- Holds a small gearmotor down in its cradle, in the left front wheel of a home robot.
- Datum: centre of the motor's output face; distances run inward along the axle, in mm.
- Motor: 24 long, 12 fore and aft, 10 high. Bearing boss 4 across, 0.8 long, with a 3 mm shaft. At the inner end, a rear bearing 5 across and 1 long, and two terminals, 4 ahead of and 4 behind the axis.
- The cradle takes the lower half; its rim is at axis height, 15.6 wide outside.
- Two screw bosses end at axis height, 10 behind the axis, 17 and 23 inward. They take thread-forming screws 2 x 6, with heads 3.8 across.
- The wheel turns round it: bore 20.6, from 11.5 inward to 4.5 beyond the face; its boss, 6 across, begins 2.3 beyond.
- Ahead of the axis, the body's cheek crosses 14 to 16 inward, with a flat edge 6.75 above the axis. Behind the axis it is open.
- A hand on the robot pushes the wheel up with 26 N.
- 50,000 a year.

The wheel's load lifts the motor's outer end, so the clamp must bear on top of the motor along its length and still fit inside a turning hub. I make it a half sleeve in ABS, moulded in a plain two-plate tool.

Its roof touches the motor at 5 mm above the axis, which leaves no vertical play. Sideways there is 0.1 mm at the roof, growing with the draft. The roof and sides are 1.6 mm thick, the ends 1.4. The top edges are rounded by 2.4, which brings the corners to a radius of about 9.2 in a bore of 10.3.

The screws are on one side only. The top is therefore 6.6 mm above the axis, just 0.15 under the cheek's flat edge, which stops the clamp from lifting.

The 2 mm lug takes both screws. A half-round opening passes the bearing boss, and a gap 3 mm high at the inner end clears the rear bearing and lets the wires out.

The part in FreeCAD (millimetres):

```python
"""Left motor clamp.

The centre of the motor's output face is at (33.5, -35, 0); x points outward along the axle, y to the rear and z up.
"""

import FreeCAD as App
import Part
from FreeCAD import Vector
from math import radians, tan

WALL = 2  # the lug
THIN = 1.6  # inner pieces
CLEAR_D = 2.4
FRONT_Y = -35
NOTCH_W = 8
CLAMP_SCREWS = [(10.5, -25), (16.5, -25)]
WIRE_GAP_Z = 3
MOTOR_W, MOTOR_H, MOTOR_GEARS, MOTOR_CAN = 12, 10, 9, 15
MOTOR_BOSS = 4
MOTOR_X, MOTOR_PLAY = 33.5, 0.2
MOTOR_TAIL_X = MOTOR_X - MOTOR_GEARS - MOTOR_CAN
CAP_W = 5.6


def lean(height, angle):
    return abs(height) * tan(radians(angle))


def fin(x, y, start, end, draft):
    """A rib or block along z, x by y at start, and thinner by its draft toward end."""
    d = lean(end - start, draft)
    # a wedge tapers along y, so it is turned up to z
    block = Part.makeWedge(x[0], start, -y[1], -y[1] + d, x[0] + d,
                           x[1], end, -y[0], -y[0] - d, x[1] - d)
    return block.rotated(Vector(0, 0, 0), Vector(1, 0, 0), 90)


def motor_pocket():
    """The upper half of the room for the +x motor, with ways for its shaft and its wires."""
    play = MOTOR_PLAY / 2 + lean(MOTOR_H / 2, 1)
    room = fin((MOTOR_TAIL_X - play, MOTOR_X + play), (FRONT_Y - MOTOR_W / 2 - play, FRONT_Y + MOTOR_W / 2 + play), 0, MOTOR_H / 2, 1)
    wires = fin((NOTCH_W / 2, MOTOR_TAIL_X + 1), (FRONT_Y - MOTOR_W / 2, FRONT_Y + MOTOR_W / 2), 0, WIRE_GAP_Z, 3)
    shaft = Part.makeCylinder(MOTOR_BOSS / 2 + MOTOR_PLAY / 2, 2 * WALL, Vector(MOTOR_X - 1, FRONT_Y, 0), Vector(1, 0, 0))
    return room.multiFuse([wires, shaft]).removeSplitter()


def motor_sleeve():
    """The upper half of the sleeve round the +x motor; it reaches into the hub."""
    side = MOTOR_W / 2 + MOTOR_PLAY + THIN
    top = MOTOR_H / 2 + THIN
    sleeve = fin((MOTOR_TAIL_X - THIN, MOTOR_X + THIN), (FRONT_Y - side, FRONT_Y + side), 0, top, 1)
    edges = [e for e in sleeve.Edges if e.BoundBox.ZMin > top - 0.01 and e.BoundBox.YLength < 0.01]
    return sleeve.makeFillet(1.5 * THIN, edges)


(x0, y), (x1, _) = CLAMP_SCREWS
lug_w = x1 - x0 + CAP_W - 0.6
lug_d = CAP_W + 1.2
lug = Part.makeBox(lug_w, lug_d, WALL, Vector((x0 + x1) / 2 - lug_w / 2, y - 0.6 - lug_d / 2, 0))
rear = y - 0.6 + lug_d / 2
lug = lug.makeFillet(WALL, [e for e in lug.Edges if e.BoundBox.YMin > rear - 0.01 and e.BoundBox.XLength < 0.01])

clamp = motor_sleeve().fuse(lug).removeSplitter()
clamp = clamp.cut(motor_pocket())
for sx, sy in CLAMP_SCREWS:
    clamp = clamp.cut(Part.makeCylinder(CLEAR_D / 2, WALL, Vector(sx, sy, 0)))

result = clamp.removeSplitter()
Part.show(result)
```
